- Takes charging current from a dock's sprung pin into a mobile robot.
- It sits on a flat 20 mm pad on the robot's plastic tail. The pad's outer face is the datum.
- The wall there is 4 mm thick, with a 4.5 mm hole. A steel flange stands 26.5 mm behind the datum.
- A lead with an M4 ring tag joins it inside.
- The pin may land up to 5 mm off centre in any direction.
- Current 3 A; the robot docks at least daily, and the pin wipes the face each time.
- Indoor air, dust, damp cleaning cloths.
- 4,000 a year.

Contact face and terminal can be one turned piece, which avoids a joint in the current's path. Brass C360 turns cleanly and conducts well. Nickel plating keeps the face from tarnishing under damp cloths.

The head is 16 mm across and 2 mm thick. Less its 0.8 mm bevel, it offers a flat of 7.2 mm radius, so a pin 5 mm off still lands on it. The bevel takes off the sharp edge that a cleaning cloth would catch on.

An M4 stem 12 mm long passes the wall. Behind it, 8 mm remain: enough for a nut of 3.2 mm that clamps the contact, the tag, and a second nut that clamps the tag. The lead can then be changed without loosening the contact.

The narrowest section is the 3 mm thread relief, 7 mm², which carries 3 A at under 0.5 A/mm².

The part in build123d (millimetres):

```python
"""Charging contact."""

from build123d import *

CONTACT_D, CONTACT_T, CONTACT_STEM = 16, 2, 12
outline = [(0, CONTACT_T), (CONTACT_D / 2 - 0.8, CONTACT_T), (CONTACT_D / 2, CONTACT_T - 0.8), (CONTACT_D / 2, 0), (2, 0), (2, -1), (1.5, -1), (1.5, -2.5), (2, -2.5),
                   (2, 0.5 - CONTACT_STEM), (1.5, -CONTACT_STEM), (0, -CONTACT_STEM)]

with BuildPart() as piece:
    with BuildSketch(Plane.XZ) as section:
        Polygon(*(corner[:2] for corner in outline), align=None)
        for r, z, radius in (corner for corner in outline if len(corner) == 3):
            fillet(section.vertices().sort_by_distance((r, z, 0))[0], radius)
    revolve(axis=Axis.Z)

result = piece.part
```
